An air cylinder has two pistons in one barrel. The lower one floats, and must stop after 55 mm while the upper one goes on. This part stops it, and leads air past it to the upper piston. Heights are from the steel ring on which the part stands.

- Rear cap: steel ring, 16 mm bore, 4 mm thick; below it an M16 × 1.5 hole, 16.5 mm deep. Air arrives under the hole.
- Floating piston: aluminium, 18 mm thick, with a 19.5 mm bore. It rests at height 0 and slides at 300 mm/s. An O-ring of 18.5 × 2.5 mm in its bore seals on this part.
- At the end of its travel it pulls with 7.8 kN.
- The upper piston's hollow rod comes down over this part: 24 mm bore, closed at height 87.5.
- It must not work loose.
- 6 bar, dry air; 300 a year.

The stop has to fit inside the hollow rod, which limits its head to less than 24 mm. I make the head 22.5 mm. It overlaps the piston's 19.5 mm bore by 1.5 mm all round, so 7.8 kN on 99 mm² presses the aluminium with 79 MPa.

The shaft is 73 mm long: 18 mm of piston and 55 mm of travel. With its 8 mm head the stem ends at height 81, 6.5 mm short of the rod's closed end. An 8 mm bore takes the air right through.

It is turned from 42CrMo4. The shaft is ground and chromed at 18.96 mm, because the O-ring slides on it.

The M16 thread is drawn up to 15 kN, about twice the piston's pull, so the shoulder never lifts. Two flats on the head, 19 mm apart, take a spanner, and thread compound locks and seals the joint.

CAD program (build123d, mm):

```python
"""Stem. Its head ends the pre-stroke; its bore takes the weld air past the floating piston. The thread runs out inside the seat, with no relief,
and is drawn up to 15 kN, twice the piston's pull; anaerobic compound locks and seals it."""

from build123d import *

PRE_STROKE = 55
RUN = 0.04
FLOATER_T = 18
STEM_D = 19
STEM_HEAD = 22.5
STEM_TAIL = 18
M16F = (16, 1.5)
LEAD_IN = 0.5


def outline(*corners, mode=Mode.ADD):
    """Adds a polygon to the open sketch; a third number rounds that corner."""
    with BuildSketch(mode=Mode.PRIVATE) as shape:
        Polygon(*[c[:2] for c in corners], align=None)
        for x, y, *radius in corners:
            if radius:
                fillet(shape.vertices().sort_by_distance((x, y, 0))[0], radius[0])
    add(shape.sketch, mode=mode)


def turn(*corners, mode=Mode.ADD):
    """Revolves a half section of (radius, z) corners about Z."""
    with BuildSketch(Plane.XZ, mode=Mode.PRIVATE) as section:
        outline(*corners)
    revolve(section.sketch, Axis.Z, mode=mode)


def block(xs, ys, zs, mode=Mode.ADD):
    with Locations((min(xs), min(ys), min(zs))):
        Box(max(xs) - min(xs), max(ys) - min(ys), max(zs) - min(zs), align=Align.MIN, mode=mode)


STEM_L, STEM_FLATS, STEM_BORE = FLOATER_T + PRE_STROKE, 19, 8

r, thread, head = (STEM_D - RUN) / 2, M16F[0] / 2, STEM_HEAD / 2
with BuildPart() as p:
    turn((STEM_BORE / 2, -STEM_TAIL), (thread - 1, -STEM_TAIL), (thread, 1 - STEM_TAIL), (thread, 0), (r - LEAD_IN, 0), (r, 1.5), (r, STEM_L),
         (head, STEM_L), (head, STEM_L + 7.5), (head - LEAD_IN, STEM_L + 8), (STEM_BORE / 2, STEM_L + 8))
    for side in (-1, 1):
        block((-head, head), (side * STEM_FLATS / 2, side * head), (STEM_L + 3, STEM_L + 8), Mode.SUBTRACT)

result = p.part
```
